Inside a square tower on a seafloor rover, a carriage travels 440 mm up and down and pushes a chamber into the mud. Datum is the lead screw's axis, with x fore and aft. The screw's nut is 32 mm across, with a flange on top and four M6 screws on a 23 mm radius. Two 20 mm guide rods stand at x = ±170 in acetal plates above and below, which shrink by 0.5 per cent in the deep. Their flanged bushes are 23 mm across and 20 long below a 30 x 1.5 flange. Two push rods hang at y = ±115 on M8 screws, and an M12 switching magnet sits at (110, 95). The posts' inner corners are at (±165, ±165), the ends of the bolts through them reach in to y = ±151, a panel may stand at y = 205 on either side, and x is free to ±215. The drive can reach 1,500 N. Two a year, in seawater.

The rods are 340 mm apart in plates that shrink by 1.7 mm over that distance. A metal carriage would keep its spacing and jam, so this one is acetal as well.

The bush's 20 mm body sets the thickness. That is ample: half of 1,500 N at 115 mm bends a section of about 20,000 mm³ and gives some 4 MPa.

The plate is routed, with the nut's bore and both bush seats cut in one set-up so that their spacing holds. It measures 410 x 402 mm. The notched corners clear the posts by 4 mm in x and 18 in y, which leaves 4 mm to the ends of their bolts, and the shorter width leaves 4 mm to the panel. The two y sides are hollowed to a 250 mm radius.

Each bush flange sinks 1.5 mm into a seat. An M8 thread 24 mm inboard takes a screw whose 24 mm washer laps the flange and holds the bush down.

The part in CadQuery (millimetres):

```python
"""Carriage."""

import cadquery as cq

SIDES = (-1, 1)
CLEAR = {3: 3.4, 4: 4.5, 5: 5.5, 6: 6.6, 8: 9, 10: 11, 12: 13.5}
LARGE_WASHER = (8.4, 24, 2)

TOWER_W = 410
BOX_W = 40
BOX_R = 5
DECK_T = 20
GUIDE_X = 170
PUSH_Y = 115
BUSH_D = 23
BUSH_FLANGE_D = 30
BUSH_FLANGE_T = 1.5
CARRIAGE_PLAY = 4  # to the posts and to the cable panel
CARRIAGE_NOTCH, WAIST, WAIST_R = (BOX_W + CARRIAGE_PLAY, 58), 35, 250
NUT_D = 32
NUT_SCREW_R = 23
SWITCH_XY = (110, 95)


def tower_plate(notch, thickness, width=TOWER_W):
    """A rectangle with a notch for each post; its two y sides are hollow."""
    notches = (
        cq.Workplane("XY")
        .rarray(TOWER_W, TOWER_W, 2, 2)
        .rect(2 * notch[0], 2 * notch[1])
        .extrude(thickness)
        .edges("|Z")
        .fillet(BOX_R)
    )
    waists = (
        cq.Workplane("XY")
        .pushPoints([(0, s * (TOWER_W / 2 + WAIST_R - WAIST)) for s in SIDES])
        .circle(WAIST_R)
        .extrude(thickness)
    )
    return (
        cq.Workplane("XY")
        .box(TOWER_W, width, thickness, centered=(True, True, False))
        .cut(notches)
        .cut(waists)
    )


result = (
    tower_plate(CARRIAGE_NOTCH, DECK_T, width=TOWER_W - 2 * CARRIAGE_PLAY)
    .faces(">Z")
    .workplane(origin=(0, 0, DECK_T))
    .hole(NUT_D + 0.2)
    # bush seats
    .pushPoints([(s * GUIDE_X, 0) for s in SIDES])
    .cboreHole(BUSH_D + 0.1, BUSH_FLANGE_D + 0.4, BUSH_FLANGE_T)
    # bush threads, M8: a washer laps each bush's flange
    .pushPoints([(s * (GUIDE_X - LARGE_WASHER[1]), 0) for s in SIDES])
    .hole(8)
    # magnet seat, M12
    .pushPoints([SWITCH_XY])
    .hole(12)
    # nut screws, M6
    .polarArray(NUT_SCREW_R, 0, 360, 4)
    .hole(6)
    .pushPoints([(0, s * PUSH_Y) for s in SIDES])
    .hole(CLEAR[8])
)
```
